Design the melting element for a current-limiting fuse, 800 A and 600 V AC, that protects one pole of a breaker.

Five elements work in parallel, so each carries 160 A without ageing. They lie flat, one above another at 5 mm pitch, in quartz sand inside a tube of 54 bore. The outermost is 11 off the tube's axis. At each end is a copper plug. The plugs' inner faces are 64 apart, and each has a slit 0.4 wide and 2 deep for every element.

On a supply that could deliver 200 kA, the five together must melt early enough to hold the peak to about 80 kA, and must then break 600 V. Every element has to melt alike, or the current crowds into the last one.

There are three fuses in a breaker and we build 400 breakers a year, so plan for 6,000 elements.

Where the element melts, and how soon, depends on its narrowest places, so these have to come out the same every time. I pierce and blank it in a progressive die, from fine silver strip that conducts well and hardly oxidises.

It is 68 x 36 x 0.25: the 64 between the plugs and 2 in each slit. Six holes of 5.3 across the width leave seven necks of 0.6. Together they are (36 - 6 x 5.3) x 0.25 = 1.05 mm². At 160 A the necks carry 152 A/mm² and the full strip only 18, so the broad silver between rows draws their heat away in normal service.

In a fault the necks melt first. Five rows, 11 apart, make five arcs in series. To force the current down, these must together rise above the crest of the 600 V, which is 849 V, so each needs about 170 V; a type test must show that they reach it. The outer rows stay 7 clear of the plugs.

Even the outermost ribbon has more than 6 of sand beside each edge. I estimate that this section holds the peak near 80 kA, which needs a type test.

The part in FreeCAD (millimetres):

```python
"""Fuse ribbon. Five of them are sized to carry 800 A, and to cut a fault of 200 kA off at about 80 kA."""

import FreeCAD as App
import Part
from FreeCAD import Vector

FUSE_L = 88
FUSE_END = 12
RIBBON_W = 36
RIBBON_T = 0.25
RIBBON_SEAT = 2
NECK_PITCH, NECK_COUNT, NECK_HOLE_D = (11, 5.9), (5, 6), 5.3

length = FUSE_L - 2 * (FUSE_END - RIBBON_SEAT)
ribbon = Part.makeBox(length, RIBBON_W, RIBBON_T, Vector(-length / 2, -RIBBON_W / 2, -RIBBON_T / 2))

# five rows of necks in series
holes = []
for i in range(NECK_COUNT[0]):
    for j in range(NECK_COUNT[1]):
        x = (i - (NECK_COUNT[0] - 1) / 2) * NECK_PITCH[0]
        y = (j - (NECK_COUNT[1] - 1) / 2) * NECK_PITCH[1]
        holes.append(Part.makeCylinder(NECK_HOLE_D / 2, 2 * RIBBON_T, Vector(x, y, -RIBBON_T)))

result = ribbon.cut(Part.makeCompound(holes))
Part.show(result)
```
